This is the moving contact of a 2 A breaker pole. It swings on a pin in the rocker and closes on a fixed silver-alloy pad.

Positions are from the pin's axis with the contacts open.
- Pin: 1.5 mm diameter. The rocker turns 21° about an axis 5.5 mm in front and 3 mm below.
- Pad: 4 × 4 mm, centre 15.9 mm behind, face 8 mm below. At least 4 mm must stay open.
- A coil spring, 2.5 mm inside and 3.5 mm outside, pushes rearward 6.5 mm above the pin, from 1.2 mm in front. It gives 10.5 N when closed. A rocker stop stands opposite, 1.2 mm behind.
- In a short circuit a 2.6 mm post, centred 5.3 mm behind and 3 mm below, strikes upward to open the contact.
- A 0.5 mm² flex arrives 6.5 mm behind and 4.4 mm above.
- The arc must pass to a steel runner whose face is 22.1 mm behind.
- Room across: 1.85 mm.
- Prospective fault current 15 kA; 900,000 a year.

Everything this arm touches lies in one plane, so a flat blank does the job without bends. It is pierced and blanked from 1.5 mm copper, which fits the 1.85 mm layer, and heavily silver plated because its own edge is the contact face.

- **Gap:** the contact edge lies 2.1 mm below the pin, which leaves 5.9 mm to the pad.
- **Force:** the spring bears on an upright 2.4 mm wide, held between spring and stop. With the contact 15.7 mm from the pin, 10.5 × 6.5 / 15.7 = 4.3 N. A 1.5 mm wide spigot keeps the spring in place.
- **Heel:** the straight lower edge passes over the post, which can therefore lift the arm directly.
- **Section:** the narrowest place between flex and contact is about 3.2 × 1.5 mm, or 4.8 mm², nearly ten times the flex.
- **Arc end:** the arm stops 2.6 mm short of the runner, a shorter jump than the open contact gap.
- **Flex:** the level top edge behind the upright gives it a place to be welded.
- **Pin hole:** 1.65 mm, so the arm swings freely.

The model, in FreeCAD:

```python
"""Contact arm."""

import FreeCAD as App
import Part
from FreeCAD import Vector

HEEL_Y = 0

# Opens 5.9. In a short circuit the post strikes the heel, the straight lower edge at HEEL_Y, and knocks the contact open
points = [(2.4, -2.4), (2.4, 2), (1.2, 3.5), (1.2, 5.75), (3, 5.75), (3, 7.25), (1.2, 7.25), (1.2, 8.6), (-1.2, 8.6),
          (-1.2, 4.4), (-8, 4.4), (-15, 2.6), (-19.5, 3.5), (-19.5, 1), (-17, -2.1), (-15, -2.1), (-12.5, HEEL_Y),
          (-3.1, HEEL_Y), (-1.4, -2.4)]
outline = Part.makePolygon([Vector(x, y, -0.75) for x, y in points + points[:1]])
part = Part.Face(outline).extrude(Vector(0, 0, 1.5))

# Only the upright edges have their centres at mid-thickness
corners = [e for e in part.Edges if abs(e.CenterOfMass.z) < 0.01]
part = part.makeFillet(1.5, [e for e in corners if e.CenterOfMass.y < 1.8])

part = part.cut(Part.makeCylinder(1.65 / 2, 1.5, Vector(0, 0, -0.75)))

result = part
Part.show(result)
```
